At the end of a robot finger, this part touches the object and passes a push of up to 10 N to a force-measuring tongue. The last joint's axis is the datum. The tongue is 13 mm wide and 3.96 mm thick, ends 15 mm out and has an M2 thread across its thickness at 12.2 mm. Between 3.3 and 10.7 mm it narrows to a bending neck that nothing may touch. The neighbouring segment's cheeks reach 8 mm round the axis. The finger should end 25 mm from the axis, and its palm side needs a flat for a rubber pad of 10 x 11 x 1 mm. A hundred are wanted each year.

A round, blunt end meets objects well from any side, and it can be turned. I use 7075-T6, 19 mm across, with an 8 mm radius at the end. It starts 8.5 mm from the axis, so it passes the cheeks with 0.5 mm to spare.

A pocket of 16.4 x 4 mm, milled 6.5 mm deep, slides over the tongue. It grips only the full-thickness end, from 10.7 to 15 mm. Where the pocket overlaps the neck, the neck is thinner than the slot, so the two don't touch and the whole push goes through the measuring section.

One M2 screw from the back holds the tip. Its countersunk head lies 0.3 mm under the crown of the round surface, and at the sides its rim is still 0.03 mm under, so it can't scratch what the hand holds. The palm side is milled flat 7.5 mm from the centre for the glued pad.

The model, in FreeCAD:

```python
"""Fingertip."""

import math
import FreeCAD as App
import Part
from FreeCAD import Vector

CLEAR = {1.6: 1.8, 2: 2.2, 2.5: 2.7, 3: 3.2, 4: 4.3, 5: 5.5, 6: 6.6, 8: 9, 10: 11}
SUNK_HEAD = 2.24  # ISO 10642, in diameters
PHALANX = (55, 25, 25)
TIP_R = 9.5
TIP_ROUND = 8
BRACKET_HALF = 6.5
TONGUE = (4, 15)
TIP_FROM = 8.5
TIP_FLAT = 7.5

TIP_SUNK = 0.3  # the screw's head lies under the round back
TIP_SCREW = Vector(0, TIP_R, 12.2)

# Round body with a domed end
top = PHALANX[2]
arc_x, arc_z = TIP_R - TIP_ROUND, top - TIP_ROUND
arc_start = Vector(arc_x, 0, top)
arc_mid = Vector(arc_x + TIP_ROUND * math.sqrt(0.5), 0, arc_z + TIP_ROUND * math.sqrt(0.5))
arc_end = Vector(TIP_R, 0, arc_z)
axis_low, axis_high = Vector(0, 0, TIP_FROM), Vector(0, 0, top)
corner = Vector(TIP_R, 0, TIP_FROM)
profile = Part.Wire([
    Part.makeLine(axis_low, axis_high),
    Part.makeLine(axis_high, arc_start),
    Part.Arc(arc_start, arc_mid, arc_end).toShape(),
    Part.makeLine(arc_end, corner),
    Part.makeLine(corner, axis_low),
])
part = Part.Face(profile).revolve(Vector(0, 0, 0), Vector(0, 0, 1), 360)

# Flat on the front
part = part.cut(Part.makeBox(2 * TIP_R, TIP_R, top, Vector(-TIP_R, -TIP_FLAT - TIP_R, 0)))

# Pocket for the tongue
length = 2 * BRACKET_HALF + 3.4
pocket = Part.makeBox(length, TONGUE[0], TONGUE[1] - TIP_FROM, Vector(-length / 2, -TONGUE[0] / 2, TIP_FROM))
pocket = pocket.makeFillet(1.6, [e for e in pocket.Edges if e.BoundBox.ZLength > 1])
part = part.cut(pocket)

# Countersunk screw hole from the back into the pocket
r = CLEAR[2] / 2
mouth = (SUNK_HEAD * 2 + 2 * TIP_SUNK) / 2
over = 0.3  # the countersink runs on past the back
inward = Vector(0, -1, 0)
hole = Part.makeCylinder(r, TIP_R - 1, TIP_SCREW, inward)
sink = Part.makeCone(mouth + over, r, mouth + over - r, TIP_SCREW - inward * over, inward)
part = part.cut(hole.fuse(sink))

result = part
Part.show(result)
```
